- A drone's arm folds sideways by 135°. Its leads cross the fold in a corrugated conduit of 15.8 mm outside diameter, which slides up to 75 mm in and out of the inner half. This part leads the conduit and keeps it off metal edges.
- It sits in the inner half's end. From the butt face inward, the bore is 34 mm for 4 mm, then 37 mm. A carbon tube, also 37 mm inside, begins at 12 mm.
- The other half shuts against the butt face, so nothing may stand out there.
- It can be put in only from the tube's side, before the tube.
- Water in the arm must get past it along the bottom.
- Loads are those of a conduit pushed by hand. Yearly need: 480.

Sliding without a snag decides the shape. The bore is 20 mm, about 2 mm clear of the conduit all round, and both mouths are rounded to 3 mm so that the corrugations don't catch while the arm turns.

The outside is stepped: a 33.6 mm neck fills the 34 mm bore, and a 36.6 mm flange lies behind its step. The conduit can therefore not pull the guide out through the butt face. The neck ends 0.3 mm short of that face, and the whole part is 7.7 mm long, clear of the tube's end.

A channel along the bottom, 4 mm wide and 2 mm deep at the neck, lets water by.

PA12 is smooth enough for a hand-moved conduit and doesn't corrode. Powder printing, with the bore upright, makes step, roundings and channel in one go without a mould. The guide is bonded in.

Powder printing holds about ±0.3 mm, and that sets the play. A neck of 33.9 mm could come out at 34.2 mm for its 34 mm bore, and a flange of 36.8 mm at 37.1 mm for 37 mm, so that not every guide would go in. Neck and flange are therefore 0.4 mm smaller than their bores. They come out at 33.9 and 36.9 mm at most, and the adhesive fills a gap of at most 0.35 mm a side.

The part in build123d (millimetres):

```python
"""Conduit guide. In the end of the arm's inner half: the conduit slides through it. z runs from the butt face into the arm, and -y is down."""

from build123d import *

LEAD_IN, PRINT_BOND = 0.5, 0.4  # chamfer of the outer edges; play of the bonded seat across neck and flange, since powder printing holds ±0.3
ARM_D = 40
ARM_BORE = 37
TONGUE_SEAT = 4
FOLD_BORE = 34
FOLD_LIP = TONGUE_SEAT
GUIDE_BORE, GUIDE_Z, GUIDE_MOUTH, GUIDE_DRAIN = 20, (0.3, 8), 3, 4
X, Y, Z = Vector(1, 0, 0), Vector(0, 1, 0), Vector(0, 0, 1)
ADD = Mode.ADD
CUT = Mode.SUBTRACT
ACROSS = {"x": Plane.YZ, "y": Plane.XZ, "z": Plane.XY}


def pad(sketch, along, start, end, mode=ADD, draft=0):
    """Extrudes a sketch between two coordinates, narrowing by the draft. The sketch's own x and y are the two other axes, in alphabetical order."""
    plane = ACROSS[along].offset(-start if along == "y" else start)
    extrude(plane.location * sketch, end - start, dir={"x": X, "y": Y, "z": Z}[along], taper=draft, mode=mode)


def prism(points, along, start, end, r=0, mode=ADD, draft=0):
    with BuildSketch() as outline:
        Polygon(*points, align=None)
        if r:
            fillet(outline.vertices(), r)
    pad(outline.sketch, along, start, end, mode, draft)


def block(x, y, z, r=0, along="z", mode=ADD, draft=0):
    """A box between pairs of coordinates (one number: that wide, centred), with its edges along one axis rounded."""
    spans = {k: sorted(v) if isinstance(v, tuple) else (-v / 2, v / 2) for k, v in zip("xyz", (x, y, z))}
    (u0, u1), (v0, v1) = (span for k, span in spans.items() if k != along)
    prism([(u0, v0), (u1, v0), (u1, v1), (u0, v1)], along, *spans[along], r, mode, draft)


def turned(profile, at=(0, 0, 0), along=Z, mode=ADD):
    """Revolves a profile of (radius, height) about an axis."""
    plane = Plane(at, z_dir=along)
    with BuildSketch(Plane(at, x_dir=plane.x_dir, z_dir=-plane.y_dir)) as section:
        Polygon(*profile, align=None)
    revolve(section.sketch, Axis(at, along), mode=mode)


bore = GUIDE_BORE

(start, end), neck, flange = GUIDE_Z, (FOLD_BORE - PRINT_BOND) / 2, (ARM_BORE - PRINT_BOND) / 2
with BuildPart() as bush:
    turned([(bore / 2, start), (neck - LEAD_IN, start), (neck, start + LEAD_IN), (neck, FOLD_LIP), (flange, FOLD_LIP), (flange, end - LEAD_IN), (flange - LEAD_IN, end), (bore / 2, end)])
    fillet(bush.edges().filter_by(GeomType.CIRCLE).group_by(SortBy.RADIUS)[0], GUIDE_MOUTH)
    block(GUIDE_DRAIN, (-ARM_D, GUIDE_DRAIN / 2 - neck), GUIDE_Z, mode=CUT)

result = bush.part
```
